Design the bone between knuckle and middle joint of a prosthetic little finger, worn under a glove. 150 a year, in a hand made in several sizes.

Datum: the knuckle pin; x along the segment, y to the hand's outer side, z to the back.
- Knuckle: 2.5 mm pin in a shell notch 11.4 mm wide. A ledge there has faces at 155 and 205 degrees from x, measured over the back, and ends 3.6 mm from the pin. The segment must stop on it when straight and when bent 47 degrees. Beside the notch the shell's round lugs reach 4.2 mm from the pin on the hand's outer side and up to 7.3 mm on the ring finger's side; the wider body must clear them.
- Middle joint: 2 mm pin at x 38.8, in a 5.9 mm slot of the fingertip. The tip bends 55 degrees. Its cheeks beside the slot are rounded 4.2 mm about this pin and 3.4 mm about the pad bar's pin, which lies 2.6 mm ahead and 5.7 mm below when the tip is straight. When straight, its ledge lies 12 degrees above the x line, out to 5.1 mm from the pin.
- A steel link, 0.91 mm thick and 4.8 mm wide, swings on the knuckle pin in the middle plane, from 49 degrees below x with the tip straight to 77 with it bent. An ear on its upper edge holds a spring and reaches 7.8 mm from the pin.
- A 3 mm coil spring runs from that ear, at x 6.3, z -2.5 with the tip straight, to a hook point at x 28.3, z 1.
- A pad bar lies below z -4 at mid-length.
- Pin loads: up to 185 N.

A rounded outside, two tongues, stops and a hidden spring channel in one small piece suit powder-printed PA12, which needs no mould for each size. The pin holes are sized in a jig.

The knuckle tongue is 11 mm wide, 0.2 mm a side in its notch. Its tail is cut by two radial faces that meet the shell's ledge, one with the finger straight and one at 47 degrees. At the other end a 5.5 mm tongue carries the 2 mm pin: 185 / (2 x 5.5) = 17 MPa, below the 21 or so that this nylon bears for long. A nose above it rests on the tip's ledge when straight, and shoulders behind it stop the tip's cheeks at 55 degrees.

A 1.3 mm slot lets the steel link swing; its round end lines the link's hole up while the pin goes in. A channel 3.6 mm wide, open toward the palm, takes the spring, which hooks over a 1.6 mm post. Between the joints the body is 14.8 mm wide, with a full, rounded back.

The model, in FreeCAD:

```python
"""Little first segment."""

import math
import FreeCAD as App
import Part
from FreeCAD import Vector

PIN = 2
KNUCKLE_PIN = 2.5
RUN = 0.1  # play of a pin in a drilled running hole
PILOT = 0.01  # pin holes in nylon are printed well under size, then drilled or reamed; they are drawn only this much under
RUNNING = RUN - PILOT
SIDE = 0.2  # room on each side of a tongue
TOUCH = 0.02

length = 38.8  # knuckle to middle joint
width = 14.8
fork_angle = 49  # of the cross link, under the first segment's line
pad_pin = (2.6, -5.7)  # from the middle joint
bend = 47  # the knuckle meets its stop here, and the rest of the stroke curls the tip

MIDDLE_RANGE = 55
KNUCKLE_TONGUE = 11
KNUCKLE_R = 5.7
MIDDLE_TONGUE = 5.5
KNUCKLE_HUB, LEDGE = 3.3, (155, 205)  # a ledge in each notch, between these angles, stops the finger both ways
MIDDLE_HUB, MIDDLE_NOSE, NOSE_ANGLES = 2.6, 4.8, (12, 30)  # the first segment's nose lies on a ledge in the tip
SHOULDER = 7.6
OUTER_LUG = 4.2  # the shell's lug on the outer side of the notch: radius round the knuckle pin
CROSS_R = 2.4
CROSS_SLOT = 1.3
HOOK_R, HOOK_ANGLE, HOOK_HOLE, FINGER_SPRING_RISE, CHANNEL, POST = 6.3, 25, 1.2, 9, 3.6, 1.6
FINGER_SPRING = 22.2  # fitted length


def polar(centre, radius, angle):
    return (centre[0] + radius * math.cos(math.radians(angle)), centre[1] + radius * math.sin(math.radians(angle)))


def turned(point, centre, angle):
    x, z = point[0] - centre[0], point[1] - centre[1]
    return polar(centre, math.hypot(x, z), math.degrees(math.atan2(z, x)) + angle)


def heading(a, b):
    return math.degrees(math.atan2(b[1] - a[1], b[0] - a[0]))


def side(point):
    """A side-view point (x, z) in the middle plane."""
    return Vector(point[0], 0, point[1])


def across(wire, reach):
    """A side-view outline, extruded this far to the left and right."""
    return Part.Face(wire.translated(Vector(0, -reach, 0))).extrude(Vector(0, 2 * reach, 0))


def disc(centre, diameter, reach):
    return Part.makeCylinder(diameter / 2, 2 * reach, Vector(centre[0], -reach, centre[1]), Vector(0, 1, 0))


def shape(*corners, reach):
    return across(Part.makePolygon([side(p) for p in corners + corners[:1]]), reach)


def box(a, b, reach):
    return Part.makeBox(b[0] - a[0], 2 * reach, b[1] - a[1], Vector(a[0], -reach, a[1]))


def arc(centre, radius, start, middle, end):
    return Part.Arc(*(side(polar(centre, radius, angle)) for angle in (start, middle, end))).toShape()


def line(a, b):
    return Part.LineSegment(side(a), side(b)).toShape()


def arm(a, ra, b, rb, reach):
    """Two circles and the web between their tangents."""
    way = heading(a, b)
    spread = math.degrees(math.acos((ra - rb) / math.hypot(b[0] - a[0], b[1] - a[1])))
    return across(Part.Wire([
        arc(a, ra, way + spread, way + 180, way + 360 - spread),
        line(polar(a, ra, way - spread), polar(b, rb, way - spread)),
        arc(b, rb, way - spread, way, way + spread),
        line(polar(b, rb, way + spread), polar(a, ra, way + spread)),
    ]), reach)


def wedge(radius, start, end, reach):
    return across(Part.Wire([
        arc((0, 0), radius, start, (start + end) / 2, end),
        line(polar((0, 0), radius, end), (0, 0)),
        line((0, 0), polar((0, 0), radius, start)),
    ]), reach)


def union(first, *others):
    return first.multiFuse(list(others)).removeSplitter()


def totals(steps):
    run = [0]
    for step in steps:
        run.append(run[-1] + step)
    return run


def locate(run, s):
    """The step of run in which s lies, and the fraction of that step."""
    i = max(k for k in range(len(run) - 1) if run[k] <= s)
    return i, (s - run[i]) / (run[i + 1] - run[i])


def section(row, count, seam):
    """A full-cornered oval across X, as one closed curve."""
    x, y0, y1, z0, z1, full, mid = row
    fine = []
    for k in range(721):
        c, s = math.cos(math.radians(seam + k / 2)), math.sin(math.radians(seam + k / 2))
        n, high = (full[0], z1 - mid) if s > 0 else (full[1], mid - z0)
        r = (abs(c) ** n + abs(s) ** n) ** (-1 / n)
        fine.append(Vector(x, (y0 + y1) / 2 + (y1 - y0) / 2 * r * c, mid + high * r * s))
    run = totals((b - a).Length for a, b in zip(fine, fine[1:]))
    points = []
    for k in range(count):
        i, t = locate(run, run[-1] * k / count)
        points.append(fine[i] + (fine[i + 1] - fine[i]) * t)
    spline = Part.BSplineCurve()
    spline.interpolate(Points=points, PeriodicFlag=True, Parameters=[float(k) for k in range(count + 1)])
    return Part.Wire([spline.toShape()])


def curve(rows, steps):
    """The row at any distance along rows, on curves that never overshoot them."""
    flat = [(*r[:5], *r[5], r[6]) for r in rows]
    rates = [[(v - u) / h for u, v in zip(a, b)] for a, b, h in zip(flat, flat[1:], steps)]
    slopes = [rates[0], *([2 * p * q / (p + q) if p * q > 0 else 0 for p, q in zip(a, b)] for a, b in zip(rates, rates[1:])), rates[-1]]

    def row(s):
        k = 0
        while k < len(steps) - 1 and s > steps[k]:
            s, k = s - steps[k], k + 1
        t, h = s / steps[k], steps[k]
        r = [(1 + 2 * t) * (1 - t) ** 2 * a + t * (1 - t) ** 2 * h * p + t * t * (3 - 2 * t) * b + t * t * (t - 1) * h * q
             for a, b, p, q in zip(flat[k], flat[k + 1], slopes[k], slopes[k + 1])]
        return (*r[:5], (r[5], r[6]), r[7])
    return row


def body(rows, count=24, sections=22, seam=-90):
    """A smooth solid along X through rows (x, y0, y1, z0, z1, fullness, widest line)."""
    first, last = rows[0][0], rows[-1][0]
    row = curve(rows, [b[0] - a[0] for a, b in zip(rows, rows[1:])])
    fine = [row((last - first) * (1 - math.cos(math.pi * k / 300)) / 2) for k in range(301)]
    run = totals(math.hypot(q[0] - p[0], 1.5 * max(abs(v - u) for u, v in zip(p[1:5], q[1:5]))) for p, q in zip(fine, fine[1:]))
    wires = []
    for k in range(sections):
        i, t = locate(run, run[-1] * k / (sections - 1))
        x = fine[i][0] + (fine[i + 1][0] - fine[i][0]) * t
        wires.append(section((x, *row(x - first)[1:]), count, seam))
    return Part.makeLoft(wires, True, False, False, 8)


def spring_line():
    """The finger spring's two seats: in the cross link's ear and behind the post in the first segment."""
    start = polar(polar((0, 0), HOOK_R, HOOK_ANGLE - fork_angle), HOOK_HOLE / 2, FINGER_SPRING_RISE)
    return start, polar(start, FINGER_SPRING, FINGER_SPRING_RISE)


def tip_heel(joint, turn=0, grow=0, reach=5):
    """The tip segment's cheeks, round the middle joint and the pad's pin."""
    return arm(joint, 4.2 + grow, turned((joint[0] + pad_pin[0], joint[1] + pad_pin[1]), joint, -turn), 3.4 + grow, reach)


half, joint = width / 2, (length, 0)
rows = [(-7, -7, 7, -5.8, 4.6, (3.6, 4), -0.5), (4, -7.2, 7.2, -4.8, 4.7, (3.2, 4), -0.8), (14, -half, half, -2.6, 4.7, (2.5, 4), -0.8),
        (length - 9, -half + 0.3, half - 0.3, -2.2, 4.5, (2.4, 4), -0.6), (length + 5.5, -half + 1.2, half - 1.2, -3.6, 3.9, (2.5, 4), -0.8)]
part = body(rows, count=28, sections=12)

# the tail's two radial faces meet the shell's ledge, and the nose the tip's
part = part.common(union(
    wedge(KNUCKLE_R, LEDGE[1] + bend + 0.2 - 360, LEDGE[0] - 0.2, reach=12),
    disc((0, 0), 2 * KNUCKLE_HUB, reach=12),
    shape((0, 6), (length + 2.3, 6), *(polar(joint, MIDDLE_NOSE, a) for a in NOSE_ANGLES[::-1]), joint,
          (length, -1.7), (length - 7, -1.7), (length - 12, -6), (0, -6), reach=12),
    disc(joint, 2 * MIDDLE_HUB, reach=12),
))

for s, x in ((1, OUTER_LUG + 0.8), (-1, SHOULDER)):
    corners = [(-8, s * KNUCKLE_TONGUE / 2), (x, s * KNUCKLE_TONGUE / 2), (x + 3.9, s * (half + 0.4)), (x + 3.9, s * 12), (-8, s * 12)]
    notch = Part.Face(Part.makePolygon([Vector(px, py, -8) for px, py in corners + corners[:1]]))
    part = part.cut(notch.extrude(Vector(0, 0, 16)))

# the tip's cheeks meet these shoulders when it is fully bent
cheek = union(
    tip_heel(joint, grow=0.5),
    tip_heel(joint, MIDDLE_RANGE, TOUCH),
    box((length - 0.6, -8), (length + 8, 8), reach=5),
)
for s in (1, -1):
    part = part.cut(cheek.translated(Vector(0, s * (MIDDLE_TONGUE / 2 + 5), 0)))

# Slot for the cross link, whose round end lines the link up with the hole; channel and post for the finger spring
part = part.cut(union(
    disc((0, 0), 2 * (CROSS_R + SIDE), reach=CROSS_SLOT / 2),
    shape(polar((0, 0), CROSS_R + SIDE, 65), (8, -1), (8, -8), (-8, -8), polar((0, 0), CROSS_R + SIDE, 145), reach=CROSS_SLOT / 2),
))
end = spring_line()[1]
top = polar(end, 1.9, 90 + FINGER_SPRING_RISE)
channel = shape((3.2, -8), (3.2, -1.4), polar(top, -POST, FINGER_SPRING_RISE), polar(top, 1.9, FINGER_SPRING_RISE), (end[0] + 2.4, -8), reach=CHANNEL / 2)
part = part.cut(channel.cut(disc(polar(end, -POST / 2, FINGER_SPRING_RISE), POST, reach=CHANNEL / 2)))

part = part.cut(disc((0, 0), KNUCKLE_PIN + RUNNING, reach=50))
part = part.cut(disc(joint, PIN + RUNNING, reach=50))

result = part.removeSplitter()
Part.show(result)
```
